Seven cables leave the front of a drone's electronics cover, and water must not follow them in. We need 1,000 closures a year for the notch they pass through.

- The notch stands on a flat rubber gasket, 6 mm wide. It is 148 mm long at its foot and 21 mm high; its ends lean inward by 5° and its upper corners have 3 mm radii.
- All cables pass 11.6 mm above the gasket. From the notch's middle they lie at 0 (4 mm thick), ±22 (6 mm), ±44 (3 mm) and ±66 mm (4 mm).
- The cover's wall round the notch is ASA, 2.5 mm thick.
- The closure stays in the cover when that is lifted.
- The cables are still, apart from vibration. Spray mist and hose water come from outside.

Separate grommets would mean seven seals and a wall to hold them. One rubber wall closes the notch and grips every cable, so I cut it from 6 mm EPDM sheet on a steel-rule die. Six millimetres match the gasket under it and give each cable a useful length of grip.

The outline is 0.8 mm larger than the notch at both ends and along the top, so the rubber is squeezed wherever it meets plastic. The leaning ends help it to wedge home, but they would also let it drop out downward. So it is glued to the notch's 2.5 mm edge, at both ends and along the top, with an instant glue made for EPDM; the foot stays free. Its foot is flat, since the gasket below is soft too.

Each hole has its cable's own diameter. Knife cuts, made at assembly, let the cables in and the cover lift off them. The outermost holes leave nearly 6 mm of rubber to the ends, so the strip stays whole when it is pressed in.

The model, in build123d:

```python
"""Front gland."""

import math
from build123d import *

FRONT, REAR = -1, 1
DECK_GAP, PLATE_T = 64, 5
DECK_IN, DECK_OUT = DECK_GAP / 2, DECK_GAP / 2 + PLATE_T
BOARD_POST = {FRONT: 8, REAR: 12}
BOARD_T = {FRONT: 1.6, REAR: 2.4}
CASE_WALL = 2.4
BOARD_Z = {FRONT: DECK_OUT + BOARD_POST[FRONT], REAR: CASE_WALL + BOARD_POST[REAR] - DECK_IN}
FRONT_SOCKETS = {"camera": 0, "module": 22, "nose lamp": 44, "floodlight": 66}
SOCKET_Z = {FRONT: BOARD_Z[FRONT] + BOARD_T[FRONT] + 4, REAR: BOARD_Z[REAR] + BOARD_T[REAR] + 8}
LEAD_D = {"trunk": 7, "module": 6, "motor signal": 5, "pump": 5, "atomizer": 6.5, "battery": 4, "camera": 4, "floodlight": 4, "flow meter": 4,
          "arm sensor": 3, "level switch": 3, "load sensor": 3, "nose lamp": 3, "satellite": 3, "aerial": 3}
FLAT_SEAL_T = 2
GLAND_T = 6
GLAND_SQUEEZE = 0.8
GLAND_H = 21
FRONT_GLAND_L = 148


def sin(degrees):
    return math.sin(math.radians(degrees))


def tan(degrees):
    return math.tan(math.radians(degrees))


def both_sides(points):
    return [*points, *[(-p[0], *p[1:]) for p in reversed(points) if p[0]]]


def bends(points, closed):
    """Lines and arcs through (corner, radius) pairs."""
    ends = []
    for k, (corner, radius) in enumerate(points):
        if not radius:
            ends.append((corner, None, corner))
            continue
        a, b = (points[k - 1][0] - corner).normalized(), (points[(k + 1) % len(points)][0] - corner).normalized()
        half = a.get_angle(b) / 2
        ends.append((corner + a * (radius / tan(half)), corner + (a + b).normalized() * (radius / sin(half) - radius), corner + b * (radius / tan(half))))
    edges = []
    for k, (start, middle, end) in enumerate(ends):
        if middle is not None:
            edges.append(Edge.make_three_point_arc(start, middle, end))
        if closed or k < len(ends) - 1:
            edges.append(Edge.make_line(end, ends[(k + 1) % len(ends)][0]))
    return Wire(edges)


def anticlockwise(points):
    return points if sum(a[0] * b[1] - a[1] * b[0] for a, b in zip(points, [*points[1:], points[0]])) > 0 else points[::-1]


def sketch(points, plane=Plane.XY):
    """The face inside corners (x, y) or (x, y, radius) on a plane."""
    return plane * Face(bends([(Vector(p[0], p[1]), p[2] if len(p) > 2 else 0) for p in anticlockwise(points)], True))


def inset(points, by):
    """The outline with each side moved inward; by is one size, or one for each side."""
    points = anticlockwise(points)
    sides = [Vector(b[0] - a[0], b[1] - a[1]).normalized() for a, b in zip(points, [*points[1:], points[0]])]
    moves = by if isinstance(by, list) else [by] * len(points)
    out = []
    for k, p in enumerate(points):
        a, b = sides[k - 1], sides[k]
        turn = a.cross(b).Z
        if isinstance(by, list) and abs(turn) < 0.5:
            shift = (Vector(-a.Y, a.X) * moves[k - 1] + Vector(-b.Y, b.X) * moves[k]) / (1 + a.dot(b))
        else:
            shift = (b * moves[k - 1] - a * moves[k]) / turn
        radius = p[2] if len(p) > 2 else 0
        out.append((p[0] + shift.X, p[1] + shift.Y, radius and max(radius - math.copysign(1, turn) * moves[k], 0.3)))
    return out


def prism(points, start, end, plane=Plane.XY, draft=0):
    """A sketch drawn out from start to end; with draft it narrows toward the end."""
    if not draft:
        return Solid.extrude(sketch(points, plane.offset(start)), plane.z_dir * (end - start))
    far = inset(points, abs(end - start) * tan(draft))
    return Solid.make_loft([sketch(points, plane.offset(start)).outer_wire(), sketch(far, plane.offset(end)).outer_wire()], ruled=True)


def rod(start, end, d, end_d=None):
    start, end = Vector(start), Vector(end)
    plane = Plane(start, z_dir=end - start)
    return Solid.make_cone(d / 2, end_d / 2, (end - start).length, plane) if end_d else Solid.make_cylinder(d / 2, (end - start).length, plane)


def post(x, y, z0, z1, d, draft=0):
    return rod((x, y, z0), (x, y, z1), d, d - 2 * abs(z1 - z0) * tan(draft) if draft else None)


def cut(*tools):
    add(list(tools), mode=Mode.SUBTRACT)


GLAND_HOLE_Z = SOCKET_Z[FRONT] - DECK_OUT - FLAT_SEAL_T


def gland_outline(length, more=0):
    return both_sides([(length / 2 + more, 0), (length / 2 + more - GLAND_H * tan(5), GLAND_H + more, 3)])


FRONT_GLAND = gland_outline(FRONT_GLAND_L, GLAND_SQUEEZE), [(s * x, GLAND_HOLE_Z, LEAD_D[name]) for name, x in FRONT_SOCKETS.items() for s in (-1, 1) if x or s > 0]


def make_gland(outline, holes):
    """A rubber wall that grips each cable in a hole of its size; it lies flat, with y up from the gasket and z through its thickness."""
    # without the knife cuts through which the cables are laid in
    with BuildPart() as part:
        extrude(sketch(outline), GLAND_T)
        cut(*[prism(h, 0, GLAND_T) if isinstance(h, list) else post(*h[:2], 0, GLAND_T, h[2]) for h in holes])
    return part.part


result = make_gland(*FRONT_GLAND)
```
